Inside a cart's chassis, the crossmember that carries the rear deck posts needs support from the motor seat beneath it. Design that link.

With x = 0 at the side wall's inner face, negative inward, and z = 0 on top of the motor seat, the crossmember's underside is 65.6 mm up. It is 30 mm wide and centred over the seat. A 19 mm post collar hangs 3 mm below it at x = -12.5. The seat extends to x = -62.5, with M6 screw heads 26 mm to either side of the middle plane. A bundle of motor leads rises at x = -76.5 and must be tied to your part near the bottom with a 3.6 mm cable tie.

One post brings down 620 N, doubled over bumps. Neighbours are weldable steel. Make 600 a year for indoor use.

The load is compression between two steel faces, with some bending in the plate's own plane because the post stands off its middle, so a flat plate on edge is enough. I laser cut it from 2 mm S235 and weld it at top and bottom. It stands in the middle plane, between the screw heads, and leaves room for a tool on each.

The web is 70 mm long and 65.6 mm high. A 28 mm hole leaves 42 mm of width, so the bumped load gives 1240/(42 x 2) = 15 MPa on average at that section. The post stands 22.5 mm outside the web's middle. Even if the side wall carries nothing, that adds 1240 x 22.5/1530 = 18 MPa of bending at the outer edge, where 1530 mm³ is the section modulus beside the hole. That makes 33 MPa beside the hole. The peak is higher up, where the outer corner is cut away: the web is only 43 mm wide there, with a section modulus of 616 mm³, and the post stands 36 mm outside its middle. That gives 1240/(43 x 2) + 1240 x 36/616 = 87 MPa, against a yield strength of 235 MPa.

The upper outer corner is cut away by 27 x 9 mm. This leaves 6 mm below the post collar and 5 mm beside it, enough for the collar's weld. The inner end runs 7.5 mm past the seat toward the motor leads. A 2.5 x 5 mm slot there, 8 mm up, takes the cable tie, so the leads are held just above the floor.

The part in OpenSCAD (millimetres):

```openscad
// Motor web. Stands on the motor seat and carries the rear crossmember; the side wall lies on x = 0.
//
// Drawn lying flat: y is the height above the seat (the brief's z), and the thickness runs along z.

$fn = 96;

SHEET = 1.5;
BRACKET_T = 3;
BOX_Z = 206;
COVER_Z = 299;
GASKET_GAP = 1.4;
FLOOR_Z = BOX_Z + SHEET;
RIM_Z = COVER_Z - SHEET - GASKET_GAP;
CROSS_H = 20;
RIB_T = 2;
WEB_L = 70;
WEB_H = RIM_Z - CROSS_H - FLOOR_Z - BRACKET_T;
TIE_SLOT = [4, 8];  // the slot's distance from the inner and the lower edge

module outline() {
    difference() {
        // inner corner of the cut-out for the post collar
        offset(r = -3) offset(delta = 3)
            polygon([
                [0, 0], [0, WEB_H - 9], [-27, WEB_H - 9],
                [-27, WEB_H], [-WEB_L, WEB_H], [-WEB_L, 0]
            ]);
        translate([-WEB_L / 2, 28])
            circle(r = 14);
        translate([TIE_SLOT[0] - WEB_L, TIE_SLOT[1] - 5 / 2])
            offset(r = 0.5) offset(delta = -0.5)
                square([2.5, 5]);
    }
}

module web() {
    linear_extrude(height = RIB_T)
        outline();
}

web();
```
